We need the pinion that turns a robot's load table. It drives the outside of a bought slewing ring: module 2.5, 160 teeth, 20° pressure angle, teeth thinned by 0.08 mm.

- Centre distance: 235 mm, fixed.
- The gearbox shaft points up. Above its 22 mm shoulder is a 16 mm seat, 28 mm long, with a 5 mm key. The top 4 mm are for a circlip, whose groove will be cut to suit you.
- From the shoulder, the ring's teeth span 2 to 26 mm; the turning plate is at 32 mm.

The table's brake can hold 297 N m at the ring; driving takes 150 N m lasting and up to 300 N m at its peaks. Backlash should stay under 0.2 mm at the nominal distance. The teeth are greased, and motion is start-stop in both directions. Yearly need: 200.

Centre distance and module leave one tooth count: 2 x 235/2.5 - 160 = 28. The pitch diameter is 70 mm and the ratio 5.7.

The shaft leaves 24 mm for the width, of which 22 mm mesh with the ring. The driving peak of 300 N m puts 300/0.2 = 1,500 N on the teeth. With a form factor of 0.35, that bends a tooth with 1,500/(22 x 2.5 x 0.35) = 78 MPa. Wear matters more than strength with so few teeth against 160, so I use 42CrMo4, hardened.

The blank is turned, hobbed on its bore and broached for the 5 mm key; after hardening the 16 mm bore is ground. There is no hub, because the circlip holds the pinion against the shoulder. The teeth are thinned by 0.08 mm, which makes 0.16 mm of backlash with the ring's own.

The model, in build123d:

```python
"""Pinion."""

import math
from build123d import *

LEAD = 0.5
MODULE = 2.5
PINION_TEETH = 28
PRESSURE_ANGLE = 20
BACKLASH = 0.08
PINION_W = 24
PINION_BORE = 16
KEY_W = 5
KEY_TO = 10.3


def sin(degrees):
    return math.sin(math.radians(degrees))


def cos(degrees):
    return math.cos(math.radians(degrees))


def polar(r, degrees, centre=(0, 0)):
    return centre[0] + r * cos(degrees), centre[1] + r * sin(degrees)


SIDES = (1, -1)


def gear(teeth, start=0):
    """Spur teeth, the first at the angle start. Each flank is drawn as one arc close to the involute; the hob cuts the true form."""
    pitch = MODULE * teeth / 2
    base, root, tip = pitch * cos(PRESSURE_ANGLE), pitch - 1.25 * MODULE, pitch + MODULE
    roll = lambda r: math.degrees(math.sqrt(r**2 - base**2) / base - math.acos(base / r))
    half = lambda r: 90 / teeth - math.degrees(BACKLASH / 2 / pitch) + roll(pitch) - roll(max(r, base))
    edges = []
    for k in range(teeth):
        a = start + 360 * k / teeth
        edges += [Edge.make_three_point_arc(*[polar(r, a + s * half(r)) for r in (root, pitch, tip)]) for s in SIDES]
        edges.append(Edge.make_line(polar(tip, a - half(tip)), polar(tip, a + half(tip))))
        edges.append(Edge.make_line(polar(root, a + half(root)), polar(root, a + 360 / teeth - half(root))))
    return Face(Wire(edges))


with BuildPart() as pinion:
    extrude(gear(PINION_TEETH), amount=PINION_W, dir=(0, 0, 1))
    Hole(PINION_BORE / 2)
    chamfer(pinion.edges().filter_by(GeomType.CIRCLE).filter_by(lambda e: abs(e.radius - PINION_BORE / 2) < 0.001), LEAD)
    Box(KEY_TO, KEY_W, PINION_W, align=(Align.MIN, Align.CENTER, Align.MIN), mode=Mode.SUBTRACT)  # DIN 6885 keyway

result = pinion.part
```
